A moulded rubber suction cup needs a stiff back. The rubber is bonded to the whole underside, a flat circle of 250 mm, and has an air hole 56 mm from the centre.

Above sits a cup holder with a flat face 178 mm across. Its six M8 screws lie on a 77 mm radius, at 45, 90, 135, 225, 270 and 315° when the air hole is at 90°, and reach 11.5 mm below that face. They must not press on the rubber. An R1/4 elbow, with 9 mm of thread, comes down through a window in the holder directly over the air hole.

Vacuum reaches 85 kPa below atmosphere, and the cup may have to lift 1.9 kN. Each machine hangs from a light crane with six of these, so weight counts. Damp glass and dust; 1,800 a year.

Six large discs on a light crane point to aluminium. In 6061-T6 the plate weighs about 1.35 kg; in steel it would be 3.9 kg, or 15 kg more a machine.

The blank is a laser-cut disc of 250 mm. It is 12 mm thick under the holder, so the screws' 11.5 mm find full thread and stop 0.5 mm short of the rubber. The six M8 holes and the G1/4 port are tapped right through. The bonded rubber closes the screw holes from below, and its own air hole meets the port.

Outside the holder's 178 mm there is nothing to clamp, so the top is turned down in a cone to 5 mm at the rim. Vacuum loads that overhang lightly, even though the ring widens outward from its 89 mm root radius: 0.085 × (36² / 2 + 36³ / (3 × 89)) = 70 N mm per mm of edge, about 3 MPa at the 12 mm root.

CAD program (FreeCAD, mm):

```python
"""Backing plate."""

import FreeCAD as App
import Part
from FreeCAD import Vector
from math import cos, radians, sin

G14 = 13.16
CUP_D = 250
PLATE_T = 12
PLATE_RIM = 5
HOLDER_D = 178
CUP_SCREW_R = 77
CUP_SCREW_ANGLES = (45, 90, 135, 225, 270, 315)
CUP_PORT_Y = 56


def through(points, d, t):
    return [Part.makeCylinder(d / 2, t + 2, Vector(x, y, -1)) for x, y in points]


CUP_SCREWS = [(CUP_SCREW_R * cos(radians(a)), CUP_SCREW_R * sin(radians(a))) for a in CUP_SCREW_ANGLES]
PLATE_HOLES = through(CUP_SCREWS, 8, PLATE_T) + through([(0, CUP_PORT_Y)], G14, PLATE_T)

rim = Part.makeCylinder(CUP_D / 2, PLATE_RIM)
slope = Part.makeCone(CUP_D / 2, HOLDER_D / 2, PLATE_T - PLATE_RIM, Vector(0, 0, PLATE_RIM))
plate = rim.fuse(slope).removeSplitter()
plate = plate.cut(PLATE_HOLES)

result = plate
Part.show(result)
```
